- One of four cross rails that press an air filter up against its seat and carry a perforated ceiling below it. All come off by hand tool at a filter change.
- Datum: the middle of the filter's 430 mm width, and its underside.
- Filter frame: a rim 15 mm wide along each edge; paper between the rims.
- Steel pillars, tapered to 9 mm across at the end, end level with the filter's underside, 224 mm either side of the middle, tapped M6 for 12 mm socket screws (heads 10 mm wide, 6 mm high).
- Chamber walls: 236 mm behind the middle, 249 mm in front.
- The ceiling is 1 mm aluminium, held by 4.2 x 9.5 mm tapping screws 207 mm either side. It must lie flat, and no screw may reach the paper.
- Load: about 320 N a rail, from gasket, air pressure and filter weight.
- UV-C from below; 1200 a year.

The rail needs a flat top for the filter, a flat underside for the ceiling, and room between them for screws. A 20 x 15 x 2 mm aluminium tube gives all three, and is sawn to 466 mm so that it ends 3 mm before the nearer wall.

At each pillar an 11.5 mm hole in the lower wall lets the screw head in, and the head clamps the upper wall through a 7.5 mm hole. It ends inside the tube, so the ceiling lies flat. Round that hole only about 19 mm2 of wall bears on the pillar's 9 mm end, so the screws are tightened to 3 N m: about 2.5 kN, or 130 MPa on the aluminium. The usual 10 N m for M6 would crush it.

The ceiling's screws bite in 3.3 mm pilots in the lower wall only. They reach 8.5 mm into the 15 mm rail, 4.5 mm short of the upper wall, so none can touch the paper.

The filter bears on the rail through its rims, about 16 mm from the pillars. Half of 320 N on that lever is 2.6 N m, or about 6 MPa, so the small section suffices.

The part in build123d (millimetres):

```python
"""Filter rail. Presses the filter's frame up and carries the perforated ceiling (the diffuser), whose screws end inside it.

x runs along the rail from the middle of the filter's 430 mm width, z up; the origin is at the tube's mid-height, 7.5 mm below the filter's underside.
"""

from build123d import *

SHEET, BEND = 1.5, 1.5  # here they only set how deep the holes are cut
CORNER = SHEET + BEND
PILOT = 3.3
M6_CLEAR = 7.5
SIDES = (-1, 1)
TUBE_WALL = 2
TUBE_R = 3
FILTER = (1220, 430, 69)
DIFFUSER = (641, 466)
DIFFUSER_SCREW_Y = 207
FILTER_RAIL, RAIL_HEAD_HOLE = (20, 15, DIFFUSER[1]), 11.5
PILLAR = 12
PILLAR_X, PILLAR_Y = ((size + PILLAR) / 2 + 3 for size in FILTER[:2])


def holes(places, d, plane=Plane.XY, depth=2 * CORNER):
    """Round holes through the sheet that lies at the plane."""
    with Locations(plane), Locations(*places):
        Cylinder(d / 2, depth, mode=Mode.SUBTRACT)


def box_tube(w, h, length):
    with BuildPart() as tube:
        with BuildSketch(Plane.YZ):
            RectangleRounded(w, h, TUBE_R)
            RectangleRounded(w - 2 * TUBE_WALL, h - 2 * TUBE_WALL, TUBE_R - TUBE_WALL, mode=Mode.SUBTRACT)
        extrude(amount=length / 2, both=True)
    return tube.part


bolts, underside = [(s * PILLAR_Y, 0) for s in SIDES], Plane.XY.offset(-FILTER_RAIL[1] / 2)
with BuildPart() as rail:
    add(box_tube(*FILTER_RAIL))
    holes(bolts, M6_CLEAR, Plane.XY.offset(FILTER_RAIL[1] / 2))
    holes(bolts, RAIL_HEAD_HOLE, underside)
    holes([(s * DIFFUSER_SCREW_Y, 0) for s in SIDES], PILOT, underside)

result = rail.part
```
